On top of a robot's outer arm we need a connection panel that also holds the end of the cable conduit. Datum: elbow axis, z = 0 at the top of the plastic cover, x to the rear. The cover's roof is 2.5 mm thick and flat from x = −100, and at least 60 mm wide up to x = 12. The panel should lie flush in it. The cover's rear wall has a slot from the roof to its lower edge, 31 mm wide at the top and a little wider below.

It carries an M32 conduit fitting at (−8, 0), three M12 air unions, an M12 push button and a 15-pole D-sub (28.4 × 10.7 shell, jack screws 33.3 apart). A tapped 3 mm backing plate lies underneath and is screwed to the roof. The only solid support is the arm's frame: a flat at the rear, leaning outward by 2.5° on its way down, with M4 threads at z = −134.5 (x = 35.4) and −149.5 (x = 36.0). Someone may pull the conduit sideways with 150 N, 19 mm above the panel. The part must be earthed. 600 a year.

The conduit's pull has to reach the frame and not hang on the plastic alone. One piece of DC01 sheet does this: a panel on top, bent once into a leg that runs down to the frame's flat. It is laser-cut and powder coated, with a bare patch at the frame for the earth.

The sheet is 2.5 mm thick, the same as the roof, so the panel lies flush. The bend has an inside radius of 2.5 mm, and the leg leans 2.5° to lie flat on the frame.

The leg is 30 mm wide. Pulled crosswise with 150 N, 153 mm above the upper screw, it alone would see 61 MPa in bending and about 100 MPa in twist. A pull along the arm would bend it far past yield, so the backing plate has to tie the panel to the roof.

The panel is 56 mm wide at the connectors and narrows towards the leg. Air unions line one side, and button and D-sub the other. The jack screws pass through a slot into the backing.

CAD program (CadQuery, mm):

```python
"""Conduit bracket. The user panel, z = 0 at its top face, with the leg that runs down the cover's slot."""

import math
import cadquery as cq

CLEAR = {2.5: 2.9, 3: 3.4, 4: 4.5, 5: 5.5, 6: 6.6, 8: 9}
CONDUIT_D = 32
DSUB_PITCH = 33.3
DSUB_REAR = (28.4, 10.7)
DSUB_PLAY = 0.25
BULKHEAD_HOLE = 12.3
COVER_Z, COVER_H, COVER_WALL = 225, 178.5, 2.5
HOOD_DRAFT = 2.5
BRACKET_T, BRACKET_REAR, BRACKET_HALF, BRACKET_BEND_R, BRACKET_CORNER_R = COVER_WALL, 32, 15, 2.5, 5
USER_OUTLINE = [(-92, 28), (-25, 28), (-1, 24), (12, BRACKET_HALF)]
CONDUIT_ARM_X = -8
USER_AIR = [(-80 + 21 * i, 14) for i in range(3)]
USER_DSUB, USER_BUTTON = (-71, -16), (-40, -14)
BRACKET_SCREW_Z = (28, 43)  # over the frame's underside
FRAME_Z = 226


def tan(degrees):
    return math.tan(math.radians(degrees))


def mirrored(points):
    """An outline from its +y half."""
    return [(x, -y) for x, y in points] + points[::-1]


USER_Z = COVER_Z + COVER_H


def dsub_shell(size, grow=0):
    """The D of a D-sub's shell, grown all round."""
    width, height = size
    return (
        cq.Sketch()
        .trapezoid(width + 2 * grow / tan(80 / 2), height + 2 * grow, 80)
        .vertices()
        .fillet(height / 4 + grow)
        .reset()
    )


def leg_x(z):
    """The inside of the bracket's leg at a height over the floor."""
    return BRACKET_REAR + (USER_Z - z) * tan(HOOD_DRAFT) - BRACKET_T / math.cos(math.radians(HOOD_DRAFT))


BRACKET_LOW = FRAME_Z + 1

drop = USER_Z - BRACKET_LOW
draft = math.radians(HOOD_DRAFT)
outward = (math.cos(draft), 0, math.sin(draft))
foot = (BRACKET_REAR + drop * tan(HOOD_DRAFT), -drop)
foot_inside = (foot[0] - BRACKET_T * outward[0], foot[1] - BRACKET_T * outward[2])
joint = USER_OUTLINE[-1][0] + BRACKET_CORNER_R
bend_x = leg_x(USER_Z - BRACKET_T)

# the leg, with its bend
leg = (
    cq.Workplane("XZ")
    .polyline([(joint, 0), (joint, -BRACKET_T), (bend_x, -BRACKET_T), foot_inside, foot, (BRACKET_REAR, 0)])
    .close()
    .extrude(BRACKET_HALF, both=True)
    .edges(cq.selectors.NearestToPointSelector((BRACKET_REAR, 0, 0)))
    .fillet(BRACKET_BEND_R + BRACKET_T)
    .edges(cq.selectors.NearestToPointSelector((bend_x, 0, -BRACKET_T)))
    .fillet(BRACKET_BEND_R)
)

# the user panel; the jack screws pass it in a slot
panel = (
    cq.Workplane("XY")
    .polyline(mirrored(USER_OUTLINE + [(joint, BRACKET_HALF)]))
    .close()
    .extrude(-BRACKET_T)
    .edges("|Z")
    .filter(lambda e: e.Center().x < joint - 1)
    .fillet(BRACKET_CORNER_R)
    .pushPoints([(CONDUIT_ARM_X, 0)])
    .circle((CONDUIT_D + 0.4) / 2)
    .cutBlind(-BRACKET_T)
    .pushPoints(USER_AIR + [USER_BUTTON])
    .circle(BULKHEAD_HOLE / 2)
    .cutBlind(-BRACKET_T)
    .pushPoints([USER_DSUB])
    .slot2D(DSUB_PITCH + CLEAR[3], CLEAR[3])
    .cutBlind(-BRACKET_T)
    .pushPoints([USER_DSUB])
    .placeSketch(dsub_shell(DSUB_REAR, DSUB_PLAY))
    .cutBlind(-BRACKET_T)
)

bracket = leg.union(panel)

# the bracket's two screws
for z in BRACKET_SCREW_Z:
    inside = (leg_x(FRAME_Z + z), 0, FRAME_Z + z - USER_Z)
    screw = (
        cq.Workplane(cq.Plane(origin=inside, xDir=(0, 1, 0), normal=outward))
        .circle(CLEAR[4] / 2)
        .extrude(2 * BRACKET_T, both=True)
    )
    bracket = bracket.cut(screw)

result = bracket
```
